The dust bin of a floor robot needs a lid that opens for emptying by hand and by which the bin is lifted out. Datum: the bin's rear left outer corner, on its rim.

- Rim: 115 mm (x) by 90 mm (y), corner radii 10, but 25 at the front left. A seal needs 1 mm between rim and lid.
- Hinge: 2 mm pins at y -2.4, z 0.9, centred on x 26 and 96. The bin's lugs are 7.4 mm wide, and their top edge next to the lid lies at y -0.1, z 2.45.
- Catch: a rib at x 65 on the front wall, 7 wide and 1.1 proud, with its underside at z -7.25.
- Above: the robot's cover at z 3.2.
- Around: the robot's deck at z -1.3. A pocket in it takes the clip, from x 56.5 to 73.5, out to y 95 and down to z -12.3.
- Below: a filter from x 55 on, up to z -1.8. An inlet flap swings up to z -2 within x 2 to 52, y 21 to 46.

With the inlet blocked, 20 kPa of suction pulls the lid inward. The owner should see the dust level. Yearly number: 200,000.

The lid is clear ABS, so the dust shows, and 2 mm thick, which leaves 0.2 mm under the robot's cover.

With so little room above, a handle must go downwards. Two finger wells, 7.4 mm deep, leave a 31 mm bridge to pinch. They lie left of the filter, one on each side of the inlet flap's swing.

Suction presses the lid shut with 0.02 × 115 × 90 = 207 N. As a plate held at its edges it sees about 16 MPa. Its middle may dish down on to the filter; that is to be tested.

The clip therefore only has to squeeze the seal and hold the lid when the bin is carried. Its arm is 1.2 mm thick and 8.3 long, and bends 0.8 mm to pass the rib: 1.5 × 1.2 × 0.8/8.3² = 2.1 % strain. A flared end gives the finger a hold. A window above the barb lets the mould form it without a slide.

The top edges of the bin's lugs lie √(2.3² + 1.55²) = 2.8 mm from the pins' axis. A straight rear edge on the lid lies only 2.4 mm from it, and strikes them after about 4°. That edge therefore has a notch at each lug, 7.8 mm wide and 0.7 deep, which leaves 2.4 + 0.7 - 2.8 = 0.3 mm of clearance. A seal that runs out to the lid's edge would rub on the lugs there, so its designer is asked for the same notches.

CAD program (CadQuery, mm):

```python
"""Bin lid. The origin is the robot's, on the floor under its middle; the brief's datum lies at x -91, y 48, z 87.3."""

import math
import cadquery as cq

DRAFT = 0.5
WALL = 2
SMALL_COVE = 0.9
LEAN = 4
top_z = 93
bin_x, bin_y, bin_z, bin_corners = (-91, 24), (48, 138), (57, 88.3), (10, 10, 10, 25)  # the one large corner keys the bin
bin_hinges = (-65, 5)
bin_hinge_at = (bin_y[0] - 2.4, 88.2)
bin_clip_x = -26


def polar(r, angle, x=0, y=0):
    return x + r * math.cos(math.radians(angle)), y + r * math.sin(math.radians(angle))


def block(x0, x1, y0, y1, z0, z1, r=0, draft=DRAFT):
    """A block, full size at z0, narrowing to z1 by the draft."""
    def section(inset):
        sketch = cq.Sketch().rect(x1 - x0 - 2 * inset, y1 - y0 - 2 * inset)
        return sketch.vertices().fillet(r - inset).reset() if r else sketch

    end = section(abs(z1 - z0) * math.tan(math.radians(draft)))
    return (
        cq.Workplane("XY", origin=((x0 + x1) / 2, (y0 + y1) / 2, z0))
        .placeSketch(section(0), end.moved(cq.Location(cq.Vector(0, 0, z1 - z0))))
        .loft()
    )


def box(x0, x1, y0, y1, z0, z1):
    return cq.Workplane("XY", origin=(x0, y0, z0)).box(x1 - x0, y1 - y0, z1 - z0, centered=False)


def across(corners):
    """A (y, z) polygon extruded along x."""
    return cq.Workplane("YZ").polyline(corners).close().extrude(200, both=True)


def grown(bounds, by):
    return bounds[0] - by, bounds[1] + by, bounds[2] - by, bounds[3] + by


hinge_pin_d = 2
knuckle_r = 2.1
clip_z = 80


def knuckle(x0, x1, at, root, foot=knuckle_r - 0.4):
    """A hinge's lug round a pin at (y, z), drafted away from it, with its foot at the point root and its top level."""
    (y, z), (v, w) = at, root
    lean = math.degrees(math.atan2(w - z, v - y) - math.acos((knuckle_r - foot) / math.dist(at, root)))
    body = (
        cq.Workplane("YZ", origin=(x0 - 1, 0, 0))
        .moveTo(v, w + foot)
        .lineTo(y, z + knuckle_r)
        .threePointArc(polar(knuckle_r, (450 + lean) / 2, y, z), polar(knuckle_r, lean, y, z))
        .lineTo(*polar(foot, lean, v, w))
        .threePointArc(polar(foot, (90 + lean) / 2, v, w), (v, w + foot))
        .close()
        .extrude(x1 - x0 + 2)
    )
    sides = block(x0, x1, y - 20, y + 20, z, z - 8).union(block(x0, x1, y - 20, y + 20, z, z + 8))
    return body.intersect(sides)


grips, (low, top), y = [(-70, -40, 54, 67), (-70, -40, 98, 115)], (bin_z[1], bin_z[1] + WALL), bin_y[1] + 1.2

result = box(*bin_x, *bin_y, low, top)
result = result.edges("|Z").edges(">X or <Y").fillet(bin_corners[0])
result = result.edges("|Z").edges("<X").edges(">Y").fillet(bin_corners[3])

for g in grips:
    result = result.union(block(*grown(g, 1.6), low + 1, low - 7, 6.6, 3).edges("<Z").fillet(SMALL_COVE + 1.6))
# The inside corners round the grips, under the lid
result = result.edges(
    cq.selectors.BoxSelector((-75, 50, low - 0.1), (-35, 120, low + 0.1))
).fillet(SMALL_COVE)

# Notches in the rear edge clear the bin's lugs as the lid opens; the lid's own lugs, joined next, narrow them to 7.8
for x in bin_hinges:
    result = result.cut(box(x - 5, x + 5, bin_y[0] - 1, bin_y[0] + 0.7, low - 1, top + 1))
for x in bin_hinges:
    for u in (-7.9, 3.9):
        result = result.union(knuckle(x + u, x + u + 4, bin_hinge_at, (bin_y[0] - 1.9, low + 0.3)))
        result = result.union(box(x + u, x + u + 4, bin_hinge_at[0], bin_y[0] + 3, low, top))

# The clip's barb is square; a finger pulls its flared end forward
clip = across([
    (y - 0.05, low), (y + 0.03, clip_z), (y + 0.06, clip_z - 2.3), (y + 1.8, clip_z - 4.3),
    (y + 2.7, clip_z - 3.5), (y + 1.3, clip_z - 1.9), (y + 1.2, low),
]).intersect(block(bin_clip_x - 5.5, bin_clip_x + 5.5, 100, 200, low, 70, draft=LEAN))
barb = across([
    (y + 0.5, clip_z), (y - 0.9, clip_z), (y - 0.89, clip_z - 0.5), (y + 0.06, clip_z - 2.3), (y + 0.5, clip_z - 2.3),
]).intersect(block(bin_clip_x - 3, bin_clip_x + 3, 100, 200, low, 70))
result = (
    result
    .union(box(bin_clip_x - 5.5, bin_clip_x + 5.5, y - 3, y + 1.2, low, top))
    .union(clip)
    .union(barb)
)

for g in grips:
    result = result.cut(block(*g, top + 1, low - 5.4, 5, 3).edges("<Z").fillet(SMALL_COVE))

barb_window = block(
    bin_clip_x - 3, bin_clip_x + 3, bin_y[1] + 0.25, bin_y[1] + 1.25, clip_z, top_z, draft=-LEAN
).intersect(box(-200, 200, 0, y + 0.05, 0, top_z))
hinge_pin = (
    cq.Workplane("YZ", origin=(bin_x[0], 0, 0))
    .moveTo(*bin_hinge_at)
    .circle((hinge_pin_d - 0.04) / 2)
    .extrude(bin_x[1] - bin_x[0])
)
result = result.cut(barb_window).cut(hinge_pin)
```
